This upright plate carries a robot's vertical axis. Datum: lower edge, centreline, front face; (x, y) in mm.

- Carriage behind: M4 threads at x −1.5 and 16.5, y 33 and 95.75; 3 mm pins, 5.5 proud, at x −17, same heights.
- Front rail, 15 wide: x −14, y 10–160; M3 at y 25, 65, 105, 145. Its block, 16 above the rail's foot, must end 15 ahead of the face.
- Motor behind: shaft (15, 191), pilot 22, M3 on 31 square, 3 mm belt adjustment. Pulley set screws 2.5 behind the face, reached from above.
- Idler pin, 6 mm, pressed in at (15, 11).
- Stop blocks in front, M3 from behind: x 32.5, y 8.5, 15, 153, 159.5.
- Sensor: M3 at x −26, y 184 and 192; lead through (−30.5, 162).
- Covers: 75.6 inside; M3 into both edges, 4 behind the face, y 39, 89, 139, 168, 198.

Loads: 43 N hanging 74 ahead; belt 92 N. 300 yearly.

Everything on the vertical axis takes its position from this plate, so it is milled from aluminium 6061 and anodised. It is 75.3 mm wide, 0.15 mm clear of each cover wall, and 213 mm high.

At 8 mm thick, it keeps 3.8 mm under the sunk M4 heads and leaves 2.5 mm of metal each side of the M3 threads in its edges.

The rail lies in a seat 1 mm deep, which brings its block to 15 mm. The seat is 0.5 mm wider than the rail, so the rail is pushed against one wall and runs straight.

The motor's pilot and screws sit in slots with 3 mm of travel, so moving the motor tensions the belt. A 2.5 mm hole from the top edge lets a key reach the pulley.

The lower carriage pin enters a reamed hole, and the upper one a slot that is free along the pins' line.

The part in build123d (millimetres):

```python
"""Z plate."""

import math
from functools import cache
from typing import NamedTuple
from build123d import *

UP = (0, 0, 1)
DOWN = (0, 0, -1)
FRONT = (0, -1, 0)
SIDES = (-1, 1)
CUT = Mode.SUBTRACT
PITCH = {2.5: 0.45, 3: 0.5, 4: 0.7, 5: 0.8, 6: 1.0, 8: 1.25}
CLEARANCE = {2.5: 2.9, 3: 3.4, 4: 4.5, 5: 5.5, 6: 6.6}
COUNTERBORE = {2.5: 5, 3: 6, 4: 8, 5: 10, 6: 11}
DRILL_POINT = 118
LEAD_IN = 0.3
LOCATING_PIN = (3, 12)
PIN_SLOT_PLAY, PIN_SLOT_RUN = 0.02, 1  # the second pin of each pair stands in a slot, this much wider and longer than the pin
EDGE_BREAK = 0.3
COVER_T = 1.2
COAT_GAP = 0.15
SET_SCREW_Z, KEY_WAY = -2.5, 2.5  # a hole from the plate's edge lets the key reach the set screws
PIN_D = 6
TENSION_TRAVEL = 4
SENSOR_SCREWS = (8, 16)
SENSOR_LEAD = (14, 4.5)
LEAD_D = 5.5
BUFFER_H = 4
OVERRUN = 2
NEMA17_SCREWS = 31
NEMA17_PILOT = 22
SHOULDER_H = 1


class Guide(NamedTuple):
    rail_w: float
    rail_h: float
    pitch: float
    block_w: float
    block_l: float
    height: float
    gap: float
    screws: tuple  # along, across
    thread: float


MGN15H = Guide(15, 10, 40, 32, 58.8, 16, 4, (25, 25), 4)
BRIDGE_Z = 285
ARM_Y = [(-34, -24), (29.5, 38)]
ARM_SCREWS, ARM_PINS = ([(x, sum(arm) / 2) for x in xs for arm in ARM_Y] for xs in ((-1.5, 16.5), (-17,)))
Z_TRAVEL, Z_PLATE_Z, Z_PLATE_H, Z_PLATE_T = 80, 223, 213, 8
Z_TOP = 4  # the head stands this far under the top of its stroke
Z_RANGE = [Z_TOP - Z_TRAVEL - OVERRUN, Z_TOP + OVERRUN]  # at the lower buffer the nozzle is 4.5 above the table
Z_COVER_W = 78
Z_PLATE_X = Z_COVER_W / 2 - COVER_T - COAT_GAP
Z_COVER_SCREW_Y, HOOD_SCREW_Y = (39, 89, 139), (168, 198)
Z_RAIL_X = -14
Z_RAIL_Y = 85
Z_RAIL_L = 150
Z_BELT_X = 15
Z_IDLER = 11
Z_MOTOR = 191
Z_SENSOR = (-26, 176)
Z_LEAD_HOLE = (Z_SENSOR[0] - SENSOR_LEAD[1], Z_SENSOR[1] - SENSOR_LEAD[0])
Z_STOP, Z_STOP_X, Z_STOP_SCREWS, Z_DOG_Y = (9, 22, 13), 32.5, (12, 18.5), 120  # blocks beside the belt; their screws from the struck end
Z_STOP_Y = [Z_DOG_Y + end + s * (Z_STOP[1] / 2 + BUFFER_H) for s, end in zip(SIDES, Z_RANGE)]


class Holes(NamedTuple):
    """Like holes: their mouths, the way into the metal, and the depth at full diameter."""
    kind: str  # drilled, tapped or reamed
    d: float
    at: list
    along: tuple
    depth: float
    blind: bool = False
    head: tuple = (0, 0)  # counterbore: diameter, depth
    sink: float = 0  # diameter of a 90 degree countersink
    pitch: float = 0

    @property
    def core(self):
        """The drill's diameter."""
        return round(self.d - (0.1 if self.blind else 0.2), 1) if self.kind == "reamed" else round(self.d - self.pitch, 2 if self.d <= 3 else 1)

    @property
    def core_depth(self):
        return self.depth + self.blind * {"tapped": 3 * self.pitch, "reamed": 1}.get(self.kind, 0)

    def seats(self, lift=0.0):
        """Where a screw's head bears in each hole, z out of the metal."""
        way = Vector(self.along)
        return [Location(Plane(Vector(p) + way * (self.head[1] - lift), z_dir=-way)) for p in self.at]

    def exits(self):
        """The far end of each hole, z out of the metal."""
        way = Vector(self.along)
        return [Location(Plane(Vector(p) + way * self.depth, z_dir=way)) for p in self.at]


def drilled(d, at, along, depth, **more):
    return Holes("drilled", d, at, along, depth, **more)


def clear(m, at, along, depth, bore=0, broken=False):
    """Clearance holes for M screws, counterbored that deep; a counterbore that hands meet has its edge broken."""
    return drilled(CLEARANCE[m], at, along, depth, head=(COUNTERBORE[m], bore) if bore else (0, 0), sink=broken * (COUNTERBORE[m] + 2 * EDGE_BREAK))


def tapped(m, at, along, depth, pitch=0, **more):
    return Holes("tapped", m, at, along, depth, pitch=pitch or PITCH[m], **more)


def reamed(d, at, along, depth, **more):
    return Holes("reamed", d, at, along, depth, sink=round(d + 2 * LEAD_IN, 1), **more)


def on(z, points):
    return [(x, y, z) for x, y in points]


class PinSlot(NamedTuple):
    """Close across the line of two pins and free along it, so their distance may scatter."""
    width: float
    mouth: Plane  # x along that line, z out of the metal
    depth: float
    blind: bool


def hole_and_slot(d, pins, along, depth, slot_depth=0):
    """For a pair of pins: the reamed hole that locates the piece, and the slot that clocks it, which is blind if it has a depth of its own."""
    first, second = map(Vector, pins)
    return reamed(d, pins[:1], along, depth), PinSlot(d + PIN_SLOT_PLAY, Plane(second, second - first, -Vector(along)), slot_depth or depth, slot_depth > 0)


def square(x, y, pitch_x, pitch_y):
    return [(x + i * pitch_x / 2, y + j * pitch_y / 2) for i in SIDES for j in SIDES]


def rail_holes(guide, length):
    count = int((length - 15) // guide.pitch) + 1
    return [(k - (count - 1) / 2) * guide.pitch for k in range(count)]


def rail_screws(guide, length):
    """This rail, with holes 40 apart, takes a screw in each; one with holes 25 apart would take a screw in every second
    hole, counted from both ends."""
    holes = rail_holes(guide, length)
    return [u for k, u in enumerate(holes) if guide.pitch > 25 or min(k, len(holes) - 1 - k) % 2 == 0]


def half_section(points):
    with BuildSketch(Plane.XZ) as outline:
        Polygon(*points, align=None)
    return outline.sketch


def turned(points, mode=Mode.ADD):
    """Revolves a list of (radius, z) about Z."""
    return revolve(half_section(points), Axis.Z, mode=mode)


def block(xs, ys, zs, mode=Mode.ADD):
    """A box between two x, two y and two z."""
    with Locations((sum(xs) / 2, sum(ys) / 2, sum(zs) / 2)):
        Box(abs(xs[1] - xs[0]), abs(ys[1] - ys[0]), abs(zs[1] - zs[0]), mode=mode)


def cut_holes(groups):
    for holes in groups.values():
        r, core, end = holes.d / 2, holes.core / 2, -holes.core_depth
        rim = holes.head[0] / 2 or r
        mouth = [(holes.sink / 2, 0), (rim, rim - holes.sink / 2)] if holes.sink else [(rim, 0)]
        if holes.head[0]:
            mouth += [(rim, -holes.head[1]), (r, -holes.head[1])]
        floor = [(core, -holes.depth), (core, end)] if end < -holes.depth else []
        tip = end - holes.blind * core / math.tan(math.radians(DRILL_POINT / 2))
        with BuildPart(mode=Mode.PRIVATE) as cutter:
            turned([(0, 0), *mouth, (r, -holes.depth), *floor, (0, tip)])
        with Locations(*holes.seats(lift=holes.head[1])):
            add(cutter.part, mode=CUT)


def cut_slot(piece, slot):
    with BuildSketch(slot.mouth) as outline:
        SlotCenterToCenter(PIN_SLOT_RUN, slot.width)
    extrude(outline.sketch, amount=-slot.depth, mode=CUT)
    chamfer(piece.edges(Select.LAST).group_by(Axis(slot.mouth.origin, slot.mouth.z_dir))[-1], LEAD_IN)


PILOT_PLAY = 0.1
Z_MOTOR_SCREWS = square(Z_BELT_X, Z_MOTOR, NEMA17_SCREWS, NEMA17_SCREWS)
Z_RAIL_SEAT = ((Z_RAIL_X - MGN15H.rail_w / 2, Z_RAIL_X + MGN15H.rail_w / 2 + 0.5), (0, Z_PLATE_H), (-SHOULDER_H, 0))
Z_PLATE_PIN_HOLE, Z_PLATE_SLOT = hole_and_slot(LOCATING_PIN[0], [(x, y + BRIDGE_Z - Z_PLATE_Z, -Z_PLATE_T) for x, y in ARM_PINS], UP, Z_PLATE_T - SHOULDER_H)
Z_PLATE_HOLES = {
    "carriage": clear(4, [(x, y + BRIDGE_Z - Z_PLATE_Z, 0) for x, y in ARM_SCREWS], DOWN, Z_PLATE_T, bore=4.2),
    "rail": tapped(3, [(Z_RAIL_X, Z_RAIL_Y + u, -SHOULDER_H) for u in rail_screws(MGN15H, Z_RAIL_L)], DOWN, Z_PLATE_T - SHOULDER_H),
    "pin": reamed(PIN_D, [(Z_BELT_X, Z_IDLER, 0)], DOWN, Z_PLATE_T),
    "locating pin": Z_PLATE_PIN_HOLE,
    "stops": clear(3, [(Z_STOP_X, y + s * u, -Z_PLATE_T) for s, y in zip(SIDES, Z_STOP_Y) for u in Z_STOP_SCREWS], UP, Z_PLATE_T, bore=3),
    "key way": drilled(KEY_WAY, [(Z_BELT_X, Z_PLATE_H, SET_SCREW_Z)], FRONT, Z_PLATE_H - Z_MOTOR - NEMA17_PILOT / 2),
    "sensor": tapped(3, [(Z_SENSOR[0], Z_SENSOR[1] + u, 0) for u in SENSOR_SCREWS], DOWN, Z_PLATE_T),
    "lead": drilled(LEAD_D, on(0, [Z_LEAD_HOLE]), DOWN, Z_PLATE_T),
    **{f"covers {s}": tapped(3, [(s * Z_PLATE_X, y, -Z_PLATE_T / 2) for y in Z_COVER_SCREW_Y + HOOD_SCREW_Y], (-s, 0, 0), 7.5, blind=True) for s in SIDES},
}


@cache
def make_z_plate():
    """The motor slides in its slots to tension the belt. The plate lies on its back here: y runs up the machine and z
    toward its front, so UP points out of the front face, and FRONT down to the lower edge."""
    with BuildPart() as plate:
        with BuildSketch():
            with Locations((0, Z_PLATE_H / 2)):
                RectangleRounded(2 * Z_PLATE_X, Z_PLATE_H, 1)
            with Locations((Z_BELT_X, Z_MOTOR)):
                SlotCenterToCenter(TENSION_TRAVEL - 1, NEMA17_PILOT + PILOT_PLAY, rotation=90, mode=CUT)
            with Locations(*Z_MOTOR_SCREWS):
                SlotCenterToCenter(TENSION_TRAVEL - 1, CLEARANCE[3], rotation=90, mode=CUT)
        extrude(amount=-Z_PLATE_T)
        block(*Z_RAIL_SEAT, CUT)
        cut_holes(Z_PLATE_HOLES)
        cut_slot(plate, Z_PLATE_SLOT)
    return plate.part


result = make_z_plate()
```
